This is the upper of two decks that hold a drone's four arms; 360 a year. Datum: craft's centre, x to the nose, y left.
- Room: 9 mm inside an outline with corners (x, y, radius) 174, 0, 22; 153, 64, 34; 83, 134, 20; 0, 117, 220; -83, 134, 20; -156, 61, 36; -161, 0, 400, mirrored in y.
- Arm sockets on the diagonals: M3 threads 109 and 137.5 from the centre, 11 either side of each diagonal. Each socket pushes inward with up to 900 N.
- M3 spacers: (144, ±36), (±56, ±112.5), (-141, ±36).
- Controller shelf: M3 standoffs at (±32, ±57.5), on top.
- Taped on top, on solid sheet: radio, 52 x 64, at (-106, 0); power module, 46 x 28, at (0, 84); satellite receiver, 28 mm foot, at (104, 0).
- The 100 x 76 distribution board below, centred, must stay within reach.
- A current sensor below at (-31, -80) sends its lead up through the deck.
- Low cost; every gram counts.

The deck works in its own plane, so a flat sheet is enough. Each socket's 900 N is shared by four M3 screws: 225 N on 3 x 2 mm is 37.5 MPa of bearing pressure, which 2 mm of 6061-T6 carries easily. Carbon would be lighter but dearer. Laser cutting makes the outline and every hole in one pass, with no tool to pay for.

The edge stands 10.5 mm inside the given outline, so the deck drops in freely. All screw holes are 3.4 mm, which takes up small errors between four sockets and eight spacers. A 128 x 104 mm hatch leaves the distribution board open to plugs and screwdriver; its 18 mm corner radii keep stress down where the arms' forces pass round it. A second opening, 76 x 28 mm, lets the sensor's lead through. Between the two, an 18 mm strip carries two of the shelf's standoffs. There are also four 18 mm holes, and a shallow notch in the right edge, which only the lower deck needs, for the battery socket; both decks share one outline.

CAD program (OpenSCAD, mm):

```openscad
// Upper plate.

$fn = 96;

ARM_ANGLES = [45, 135, 225, 315];  // front left, rear left, rear right, front right
M3_CLEAR = 3.4;
PLAN = [[174, 0, 22], [153, 64, 34], [83, 134, 20], [0, 117, 220], [-83, 134, 20], [-156, 61, 36], [-161, 0, 400]];  // left half: x, y, corner radius
INLET_X = -25;
INLET_Y = -116;
INLET_WALL = 3;
MAIN_PLUG_L = 40;
PLATE_T = 2;
PLATE_IN = 10.5;
SPACERS = [for (p = [[144, 36], [56, 112.5], [-56, 112.5], [-141, 36]], s = [1, -1]) [p.x, s * p.y]];
HATCH_L = 128;  // opening in the upper plate
HATCH_W = 104;
SHELF_HOLES = [for (x = [-32, 32], y = [-57.5, 57.5]) [x, y]];
POWER_MODULE_Y = 84;
SEAT_R = 178;  // from the craft's centre
SOCKET_FLANGES = [[-74, -64], [-46, -35]];
SOCKET_SCREW_Y = 11;
SOCKET_HOLES = [for (f = SOCKET_FLANGES, y = [-SOCKET_SCREW_Y, SOCKET_SCREW_Y]) [(f[0] + f[1]) / 2, y]];
ARC_STEPS = 24;  // facets in each corner of the plan

function unit(v) = v / norm(v);

// A rounded corner at p, between its neighbours a and b, set back by inset.
function corner_arc(a, p, b, r, inset) =
    let (
        back = unit(a - p),
        on = unit(b - p),
        half = acos(back * on) / 2,
        centre = p + unit(back + on) * (r / sin(half)),
        turn = sign(cross(on, back)),  // -1 at a hollow corner
        radius = r - turn * inset,
        start = p + back * (r / tan(half)) - centre,
        from = atan2(start.y, start.x),
        sweep = turn * (180 - 2 * half)
    )
    [for (i = [0:ARC_STEPS])
        let (angle = from + sweep * i / ARC_STEPS)
        centre + radius * [cos(angle), sin(angle)]];

// The body's plan, set back by inset.
module plan(inset = 0) {
    corners = concat(PLAN, [for (i = [len(PLAN) - 2:-1:1]) [PLAN[i][0], -PLAN[i][1], PLAN[i][2]]]);
    points = [for (c = corners) [c[0], c[1]]];
    n = len(points);
    polygon([for (k = [0:n - 1])
        each corner_arc(points[(k + n - 1) % n], points[k], points[(k + 1) % n], corners[k][2], inset)]);
}

module rounded_rectangle(l, w, r) {
    offset(r = r)
        square([l - 2 * r, w - 2 * r], center = true);
}

module holes(d, places) {
    for (p = places)
        translate(p)
            circle(d = d);
}

// A centre plate with the holes that both have.
module plate_outline() {
    difference() {
        plan(PLATE_IN);
        // room for the battery socket's seat beside the lower deck; the upper shares the outline
        translate([INLET_X, INLET_Y + INLET_WALL - 8.5])
            rounded_rectangle(MAIN_PLUG_L + 12, 20, 1.5);
        for (angle = ARM_ANGLES)
            rotate(angle)
                translate([SEAT_R, 0])
                    holes(M3_CLEAR, SOCKET_HOLES);
        holes(M3_CLEAR, SPACERS);
    }
}

linear_extrude(height = PLATE_T)
    difference() {
        plate_outline();
        holes(M3_CLEAR, SHELF_HOLES);
        rounded_rectangle(HATCH_L, HATCH_W, 18);
        translate([0, -POWER_MODULE_Y])
            rounded_rectangle(76, 28, 10);
        holes(18, [for (x = [-112, 112], y = [-46, 46]) [x, y]]);
    }
```
